Design the hub that joins a gearmotor's shaft to a tyre and a toothed belt in a combat robot. Distances run outward from the shaft's collar.

1. Shaft: 6 mm, flat 2.5 from the axis. Collar 8.2 across.
2. Motor screw heads reach out to 2, and lie between 7 and 11 from the axis.
3. Belt: HTD 3M, 6 wide, from 4.5 to 10.5, on 20 teeth.
4. Tyre: 10 wide, from 12.5 to 22.5, 48 across. Its bore is 31 mm with three round lobes, 5 across, centred 16 from the axis. A 2.5 mm key hole passes through its tread at mid-width, opposite one lobe.
5. Retaining cap: from 22.5 to 24.5, 39 across, bore 14.3, three 2.5 mm thread-forming screws 15 from the axis, in line with the lobes.
6. A bearing's inner ring, 8.2 across, begins at 27.5.
7. Loads: 0.9 N m; 150 N at the tyre.
8. Six a year.

Pulley, tyre seat and shaft bore belong in one piece, so that the belt's pull never crosses a joint. Sintered nylon makes such a shape without tooling. It is printed with the axis upright, so that bore and teeth come out round.

The hub fills the shaft from the collar to 0.4 mm short of the bearing, and so locates itself. The D-bore runs that whole 27.1 mm, because nylon needs a long flat to carry the torque. A slot holds a square M3 nut, in whose steel thread a set screw bears on the shaft's flat; the key reaches it through the tyre.

The belt runs between flanges 7 mm apart, the inner one 1 mm clear of the motor's screws. The rim is 32 mm, which stretches the tyre by 1 mm, and its three 6 mm lobes key it. The lobes also hold the cap's screws: in a plain rim these holes would have no wall left at the edge.

CAD program (CadQuery, mm):

```python
"""Rear hub. A D-bore for the gearmotor's 6 mm shaft, and a slot for the set screw's square nut. Its two noses fill the shaft from collar to wall bearing. z runs outward; z = 0 is the inner flange's inner face, 3 outward from the shaft's collar."""

import math
import cadquery as cq

CLEAR = {2: 2.4, 2.5: 2.9, 3: 3.4, 4: 4.5}  # clearance holes
NUT_AF = 5.5
SQUARE_NUT_T = 1.8
NUT_PLAY = 0.3
LEAD_IN = 0.4
TUB_W = 180
SIDE_WALL = 10
TYRE_W = 10
TYRE_Y = 65
CAP_D, CAP_T = 39, 2
RIM_D = 32
LOBE_D = 6
LOBES = 3
HUB_Y, HUB_NOSE_D, FLANGE_T = 55.5, 14, 1.5
HUB_L = TYRE_Y + TYRE_W + CAP_T - HUB_Y
CAP_PILOT_D = 2
CAP_SCREW_R = 15
PULLEY_TEETH, PULLEY_OD, GROOVE_W, GROOVE_DEPTH, TOOTH_TIP_R = 20, 18.34, 1.9, 1.2, 0.3  # HTD 3M
PULLEY_FLANGE_D, PULLEY_FLANGE_T = 23, 1
MOTOR_Y = 50.5
SHAFT_D = 6
SHAFT_FLAT = 2.5
SHAFT_PLAY = 0.1
COLLAR_D, COLLAR_Z = 8.2, 2  # the hub stops on the shaft's collar, 1 clear of the motor's screws
WALL_BEARING = (SHAFT_D, 13, 5, 8.2)
SET_SCREW_Y = TYRE_Y + TYRE_W / 2
NUT_R = 5
END_PLAY = 0.2


def polar(r, degrees, about=(0, 0)):
    return (about[0] + r * math.cos(math.radians(degrees)), about[1] + r * math.sin(math.radians(degrees)))


def span(middle, width):
    return (middle - width / 2, middle + width / 2)


def block(xs, ys, zs):
    """A box between two x, two y and two z."""
    middle = (sum(xs) / 2, sum(ys) / 2, sum(zs) / 2)
    return cq.Workplane(origin=middle).box(*(abs(b - a) for a, b in (xs, ys, zs)))


def cylinder(d, z, length):
    """A cylinder on the hub's axis, from z outward."""
    return cq.Workplane(origin=(0, 0, z)).circle(d / 2).extrude(length)


LOBE_AT, CAP_SCREWS = ([polar(r, 90 + 360 / LOBES * k) for k in range(LOBES)] for r in (RIM_D / 2, CAP_SCREW_R))


def pulley(length):
    """Round grooves, with the tips of the teeth rounded into them."""
    outer, groove = PULLEY_OD / 2, GROOVE_W / 2
    groove_at = outer - GROOVE_DEPTH + groove
    tip_at, reach = outer - TOOTH_TIP_R, groove + TOOTH_TIP_R
    # angles to a tip's centre, from the pulley's centre and from the groove's
    tip = math.degrees(math.acos((tip_at**2 + groove_at**2 - reach**2) / (2 * tip_at * groove_at)))
    side = math.degrees(math.acos((groove_at**2 + reach**2 - tip_at**2) / (2 * groove_at * reach)))
    pitch = 360 / PULLEY_TEETH

    outline = cq.Workplane().moveTo(*polar(outer, tip))
    for k in range(1, PULLEY_TEETH + 1):
        at = pitch * k
        middle = polar(groove_at, at)
        outline = (
            outline.threePointArc(polar(outer, at - pitch / 2), polar(outer, at - tip))
            .tangentArcPoint(polar(groove, at + 180 + side, middle), relative=False)
            .threePointArc(polar(outer - GROOVE_DEPTH, at), polar(groove, at + 180 - side, middle))
            .tangentArcPoint(polar(outer, at + tip), relative=False)
        )
    return outline.close().extrude(length)


def hub_body():
    """Pulley, flange and tyre seat in one; z = 0 is its inner end."""
    seat = TYRE_Y - HUB_Y
    nose = cylinder(HUB_NOSE_D, seat, TYRE_W + CAP_T).faces(">Z").edges().chamfer(LEAD_IN)
    lobes = cq.Workplane(origin=(0, 0, seat)).pushPoints(LOBE_AT).circle(LOBE_D / 2).extrude(TYRE_W)
    pilots = cq.Workplane(origin=(0, 0, seat)).pushPoints(CAP_SCREWS).circle(CAP_PILOT_D / 2).extrude(TYRE_W)
    return (
        pulley(seat)
        .union(cylinder(PULLEY_FLANGE_D, 0, PULLEY_FLANGE_T))
        .union(cylinder(CAP_D, seat - FLANGE_T, FLANGE_T))
        .union(cylinder(RIM_D, seat, TYRE_W).union(lobes))
        .union(nose)
        .cut(pilots)
    )


screw, start, end = SET_SCREW_Y - HUB_Y, MOTOR_Y + COLLAR_Z - HUB_Y, TUB_W / 2 - SIDE_WALL - 2 * END_PLAY - HUB_Y

bore_r, flat = SHAFT_D / 2 + SHAFT_PLAY, SHAFT_FLAT + SHAFT_PLAY
half_flat = math.sqrt(bore_r**2 - flat**2)
d_bore = (
    cq.Workplane(origin=(0, 0, start))
    .moveTo(half_flat, -flat)
    .threePointArc((0, bore_r), (-half_flat, -flat))
    .close()
    .extrude(end - start)
)
lead_in = cq.Workplane(obj=cq.Solid.makeCone(SHAFT_D / 2 + LEAD_IN, SHAFT_FLAT, 1, pnt=cq.Vector(0, 0, start)))
screw_hole = cq.Workplane("XZ", origin=(0, 0, screw)).circle(CLEAR[3] / 2).extrude(RIM_D / 2)

result = (
    hub_body()
    .union(cylinder(COLLAR_D + 2, start, -start))
    .union(cylinder(WALL_BEARING[3], 0, end))
    .cut(d_bore)
    .cut(lead_in)
    .cut(block(span(0, NUT_AF + NUT_PLAY), (NUT_PLAY - NUT_R, -NUT_R - SQUARE_NUT_T), (screw - NUT_AF / 2, HUB_L)))
    .cut(block(span(0, NUT_AF + NUT_PLAY), (-NUT_R, -HUB_NOSE_D / 2), (HUB_L - CAP_T, HUB_L)))
    .cut(screw_hole)
)
```
